Two caged liquid tanks stand on a platform of 60 mm square tubes at a truck's tail. Something has to keep their pallets from sliding off at the platform's four corners, along both edges of each corner.

Take the platform's outer top corner as datum. The pallet's faces stand 10 mm inside both edges, and its solid base is 135 mm high with the wire cage above. One tube runs along each side. At the rear it ends at the corner, and its open end, 60 mm wide, holds a plug that must stay free. At the front it runs on past the corner to the truck's body. The other tube butts against it. The tubes' long edges are rounded, to 12 mm on the butting tube and 8 mm on the other. The platform's top is 1.5 m above the road.

In hard braking one stop takes 5.5 kN, spread over its height. The place is wet, with spilt accelerator. Eight per truck makes 80 a year, and one shape should serve every position.

One flat plate per edge, two meeting at each corner, avoids a bent angle and any left or right hand: the plate is simply turned over. It is laser-cut from 10 mm S355 and painted after welding.

The plate rises 90 mm, so it bears on the pallet's base and stays below the cage. It runs 135 mm along the edge. A tongue 60 mm wide hangs down over the tube's full 60 mm side for the welds. It starts 75 mm from the corner, which leaves the plugged tube end free at the rear, and at the front clears the tube that runs on.

The weak section is the tongue where the tube's flat side begins, 12 mm below its top. With 5.5 kN acting at half height, 5,500 x (45 + 12) / (60 x 10² / 6) = 314 N/mm², below the yield of S355. Both upper corners are rounded to 25 mm. Left square, the one at the platform's corner would stand out at head height, 1.59 m above the road; the pallet doesn't bear there. The corner below it stands 10 mm proud of the tube, and is rounded to 10 mm like the tongue's.

The model, in CadQuery:

```python
"""Corner plate. Two of them meet at x = 0 round a pallet's corner."""

import cadquery as cq

BAR = 60
STOP_T = 10
STOP_RISE = 90

result = (
    cq.Workplane("XZ")
    .polyline([(0, 0), (75, 0), (75, -BAR), (135, -BAR), (135, STOP_RISE), (0, STOP_RISE)])
    .close()
    .extrude(-STOP_T)
    .edges("|Y and >Z")
    .fillet(25)
    .edges("|Y and <Z")
    .fillet(10)
    .edges(cq.selectors.NearestToPointSelector((0, STOP_T / 2, 0)))
    .fillet(10)
)
```
